Grip on smooth things is the job of this part, the soft underside of a prosthetic thumb's tip. On the thumb end's own axis, measured forward from its reference point, a flat seat runs from 12 mm forward and 6.6 mm below the axis to 32 mm forward and 2 mm above it. A pocket in the seat, 5.1 mm long and 3.1 mm wide, centred 17.5 mm forward, reaches up to 2 mm below the axis and can locate the part. The outside must continue the tip's skin: half width 8.2 mm and underside 9 mm below the axis at 11 mm forward, 7.4 and 7.5 mm at 20, 5.4 and 4.2 mm at 27, closing at 31. It presses with up to 15 N, rubs on glass, paper and cloth, and meets sweat and weather. It will be replaced when worn. Ten a year.

EPDM rubber stands sweat and weather and grips dry surfaces well. Ten pieces a year suit a small two-part mould in a press.

The back is flat, to lie on the sloping seat. The outside carries on the tip's skin, which makes the pad about 4 mm thick where it presses most and lets it shape itself round an object. A key 5 mm long and 3 mm wide stands on the back. It fills the pocket with 0.05 mm to each side for glue, and takes the sideways pull that would otherwise shear the bond alone.

Grooves cut the face into small studs, so that edges bite and a film of water can escape. Nine run across at 2 mm pitch and others fan out lengthwise at 12° steps, which keeps them nearly square to the curved face. They are 0.4 mm wide and only 0.4 mm deep, so the soft pad springs out of the mould and the studs don't fold over.

The part in CadQuery (millimetres):

```python
"""Thumb pad."""

import math
import cadquery as cq

END_ROWS = ((-31, 1.1, 1.8, 4, 2), (-30, 3.2, -0.5, 5.2, 2), (-27, 5.4, -4.2, 5.7, 2.1), (-20, 7.4, -7.5, 5, 2.2), (-11, 8.2, -9, 4.6, 2.3), (-2, 8.4, -9, 6.2, 2.5), (7, 7.6, -6, 7.8, 2.5))
GROOVE_DEPTH = 0.4


def blend(rows, t):
    """The row at t (0 to 1) on curves that pass through the given rows and never overshoot them."""
    steps = [math.hypot(b[0] - a[0], max(abs(v - u) for u, v in zip(a[1:9], b[1:9])) / 2) for a, b in zip(rows, rows[1:])]
    rates = [[(v - u) / h for u, v in zip(a, b)] for a, b, h in zip(rows, rows[1:], steps)]
    slopes = [rates[0], *([2 * p * q / (p + q) if p * q > 0 else 0 for p, q in zip(a, b)] for a, b in zip(rates, rates[1:])), rates[-1]]
    s, k = t * sum(steps), 0
    while k < len(steps) - 1 and s > steps[k]:
        s, k = s - steps[k], k + 1
    f, h = s / steps[k], steps[k]
    return [(1 + 2 * f) * (1 - f) ** 2 * a + f * (1 - f) ** 2 * h * p + f * f * (3 - 2 * f) * b + f * f * (f - 1) * h * q
            for a, b, p, q in zip(rows[k], rows[k + 1], slopes[k], slopes[k + 1])]


def ring(row, count):
    """Evenly spaced points round one section. A row is x; y and z of its -y, top, +y and bottom extremes; and how full its four quarters are (2: an ellipse)."""
    x, y0, z_left, y_top, z1, y1, z_right, y_low, z0, *full = row
    quarters = [(y_low, z_right, y1, z0, full[2], 1), (y_top, z_right, y1, z1, full[1], 0), (y_top, z_left, y0, z1, full[0], 1), (y_low, z_left, y0, z0, full[3], 0)]
    fine = []
    for y, z, wide, high, n, backward in quarters:
        for k in range(60):
            t = math.pi / 2 * ((60 - k) if backward else k) / 60
            r = (abs(math.cos(t)) ** n + abs(math.sin(t)) ** n) ** (-1 / n)
            fine.append((y + (wide - y) * r * math.cos(t), z + (high - z) * r * math.sin(t)))
    fine.append(fine[0])
    run = [0]
    for a, b in zip(fine, fine[1:]):
        run.append(run[-1] + math.dist(a, b))
    points, i = [], 0
    for k in range(count):
        s = run[-1] * k / count
        while run[i + 1] <= s:
            i += 1
        f = (s - run[i]) / (run[i + 1] - run[i])
        points.append(cq.Vector(x, *(a + (b - a) * f for a, b in zip(fine[i], fine[i + 1]))))
    return points


def even(rows):
    """Full rows for a body that is the same to both sides, from (x, half width, bottom, top, fullness)."""
    return tuple((x, -half, (low + top) / 2, 0, top, half, (low + top) / 2, 0, low, n, n, n, n) for x, half, low, top, n in rows)


def net(rows, inset=0.0, count=24, steps=14):
    """Rings of points on a body, lying inset under its skin."""
    rings = [ring(blend(rows, k / (steps - 1)), count) for k in range(steps)]
    out = []
    for k, points in enumerate(rings):
        before, after, moved = rings[max(k - 1, 0)], rings[min(k + 1, steps - 1)], []
        for i, p in enumerate(points):
            way = points[(i + 1) % count] - points[i - 1]
            across, along = cq.Vector(0, way.z, -way.y).normalized(), after[i] - before[i]
            depth = inset * min(math.hypot(1, along.dot(across) / along.x), 1.8)
            moved.append(p - across * depth)
        out.append(moved)
    return out


def body(rows, inset=0.0, count=24, steps=14):
    """The smooth solid along X through the rows."""
    wires = [
        cq.Wire.assembleEdges([cq.Edge.makeSpline(points, periodic=True, parameters=list(range(count + 1)))])
        for points in net(rows, inset, count, steps)
    ]
    return cq.Workplane(obj=cq.Solid.makeLoft(wires))


def block(x0, x1, y0, y1, z0, z1):
    return cq.Workplane(origin=(x0, y0, z0)).box(x1 - x0, y1 - y0, z1 - z0, centered=False)


THUMB_PAD = ((-12, -12), (-12, -6.6), (-32, 2), (-32, -12))
THUMB_PAD_KEY = (-20, -15, 1.5, -5.5, -2)
stations = [-29.5 + 2 * k for k in range(9)]
fan = range(-48, 49, 12)
centre = 4.5

rows, groove = even(END_ROWS), 0.4
room = cq.Workplane("XZ").polyline(THUMB_PAD).close().extrude(10, both=True)

grooves = cq.Workplane(origin=(0, 0, -3)).pushPoints([(x, 0) for x in stations]).box(groove, 20, 18)
for angle in fan:
    along = block(stations[0], stations[-1], -groove / 2, groove / 2, -14, -3)
    grooves = grooves.union(along.rotate((0, 0, 0), (1, 0, 0), angle).translate((0, 0, centre)))
grooves = grooves.cut(body(rows, GROOVE_DEPTH))

x0, x1, half, z0, z1 = THUMB_PAD_KEY
key = block(x0, x1, -half, half, z0, z1)

result = body(rows).intersect(room).cut(grooves).union(key)
```
